This strip takes up the play in the dovetail of a lathe's top slide. It fills the gap between the base's 60° flank, 10 mm high and 148 mm long, and the slide's parallel flank, 7 mm away measured level, in a space 10.5 mm high; the slide is 210 mm long, travels 95 mm, overlaps the base by at least 109 mm, and has three level M6 screws with flat ends that press on the strip 5 mm above the dovetail's root, 25, 105 and 185 mm from the slide's left end. The strip must travel with the slide, a 1,500 N cut 28 mm outside the slide's edge loads each flank with 1,500 × 28 / 40 = 1,050 N, oil and some coolant reach it, and 300 are needed a year.

The play is set by screws from the side, so the gib is a parallel strip and needs no taper. Its section is constant, but drawn flat is rectangular, so the slant must be machined. Along the slant the section takes 11.3 + 7 × sin 30° = 14.8 mm of width, so it is made from 16 × 8 mm drawn C45 flat: the flanks are milled and ground to 6.06 mm apart, the two edges are milled at 60° to them, and the screw seats are sunk last.

The section is a parallelogram, 7 mm wide measured level, or 6 mm across the flank. It is 9.8 mm high and leaves 0.2 mm below and 0.5 mm above. It therefore bears on its two flanks and never jams between floor and roof.

It runs the slide's whole 210 mm, so that all of the overlap is supported in every position. At the shortest overlap the pressure is 1,050 / (109 × 11.3) = 0.9 MPa, which an oiled slide bears well.

Three dimples, 6.1 mm in diameter, are sunk level into the sloping back, 1.9 mm deep at their centres. They give the flat screw ends a square seat, where a bare slope would push them aside, and they carry the strip along with the slide.

CAD program (build123d, mm):

```python
"""Top gib, drawn in its place on the lathe.

x runs along the slide from the swivel's axis, with the slide's left end at -60; y = 0 is the dovetail's middle; z is up from the bed's flat ways, with the dovetail's root at 98.
"""

import math
from build123d import *

PLANES = {"X": Plane.YZ, "Y": Plane.XZ, "Z": Plane.XY}
ORIGIN = (0, 0)


def grid(us, vs):
    return [(u, v) for u in us for v in vs]


GIB = 7
SWIVEL_TOP = 98
TOP_X0 = -60
TOP_X1 = 150
TOP_HALF = 40
TOP_TAIL = 15
TOP_TAIL_H = 10
TOP_GIB_SCREWS = grid((-35, 45, 125), [SWIVEL_TOP + TOP_TAIL_H / 2])


def disc(d, at=ORIGIN):
    return Face(Wire.make_circle(d / 2, Plane((*at, 0))))


def bordered(*edges):
    """A face inside lines (two points each) and arcs (three)."""
    return Face(Wire([Edge.make_line(*e) if len(e) == 2 else Edge.make_three_point_arc(*e) for e in edges if math.dist(e[0], e[-1]) > 1e-6]))


def face_of(outline):
    if isinstance(outline, Face):
        return outline
    corners = []
    for before, point, after in zip(outline[-1:] + outline[:-1], outline, outline[1:] + outline[:1]):
        here, r = Vector(*point[:2]), sum(point[2:])
        a, b = (Vector(*before[:2]) - here).normalized(), (Vector(*after[:2]) - here).normalized()
        half = math.radians(a.get_angle(b)) / 2
        arc = [a * (r / math.tan(half)), (a + b).normalized() * (r / math.sin(half) - r), b * (r / math.tan(half))] if r else [Vector()]
        corners.append([tuple(here + v)[:2] for v in arc])
    return bordered(*[edge for this, then in zip(corners, corners[1:] + corners[:1]) for edge in (this, (this[-1], then[0]))])


def prism(axis, outline, a, b, mode=Mode.ADD, at=(ORIGIN,)):
    """Extrudes an outline, or copies of it, from a to b along an axis."""
    plane, sense = PLANES[axis], -1 if axis == "Y" else 1
    with BuildSketch(plane.offset(sense * a)) as sketch:
        with Locations(*at):
            add(face_of(outline))
    extrude(sketch.sketch, amount=abs(b - a), dir=plane.z_dir * math.copysign(1, sense * (b - a)), mode=mode)


def cut(axis, outline, a, b, at=(ORIGIN,)):
    prism(axis, outline, a, b, Mode.SUBTRACT, at)


def holes(axis, d, points, a, b):
    cut(axis, disc(d), a, b, points)


def gib_section(root, z, h):
    (u0, z0), (u1, z1) = [(root + v * math.tan(math.radians(30)), z + v) for v in (0.2, h)]
    return [(u0, z0), (u0 + GIB, z0), (u1 + GIB, z1), (u1, z1)]


def gib_seat(root, h):
    return root + GIB + h / 4 - 1.5


with BuildPart() as piece:
    prism("X", gib_section(TOP_TAIL, SWIVEL_TOP, TOP_TAIL_H), TOP_X0, TOP_X1)
    holes("Y", 6.1, TOP_GIB_SCREWS, gib_seat(TOP_TAIL, TOP_TAIL_H), TOP_HALF)

result = piece.part
```
